A round chair seat has a wooden rim with a rebate 326 mm in diameter and 6 mm deep, leaving a ledge 9 mm wide around a 308 mm opening. Design the panel that fills it and carries the sitter, 1,300 N spread over the seat, without standing above the rim. The chair lives in heated rooms that are dry in winter, and is wiped clean.

The width decides the material. A solid board 326 mm wide that shrinks by 1 % loses 3 mm and opens a gap at the rim; plywood, with its crossed grain, stays nearly the same size. Birch plywood 6 mm thick fills the rebate flush.

Held all round, with the load spread over the opening, it sees 1.24 × 1,300/(π × 6²) = 14 MPa. A knee or a heel concentrates the load, and the panel isn't rated for that.

It is routed to 325.4 mm, which leaves 0.3 mm of play all round for paint and for dropping it in. The top edge is rounded to 2 mm, so that no sharp corner meets the sitter or sheds its paint. The panel is painted, with the face that is glued to the ledge left bare.

The part in CadQuery (millimetres):

```python
"""Seat panel."""

import cadquery as cq

RING_EDGE_ROUND = 2
PANEL_R, PANEL_T, PANEL_PLAY = 163, 6, 0.3  # birch plywood, lying in a rebate

panel = (
    cq.Workplane("XY")
    .circle(PANEL_R - PANEL_PLAY)
    .extrude(PANEL_T)
    .faces(">Z")
    .edges()
    .fillet(RING_EDGE_ROUND)
)

result = panel
```
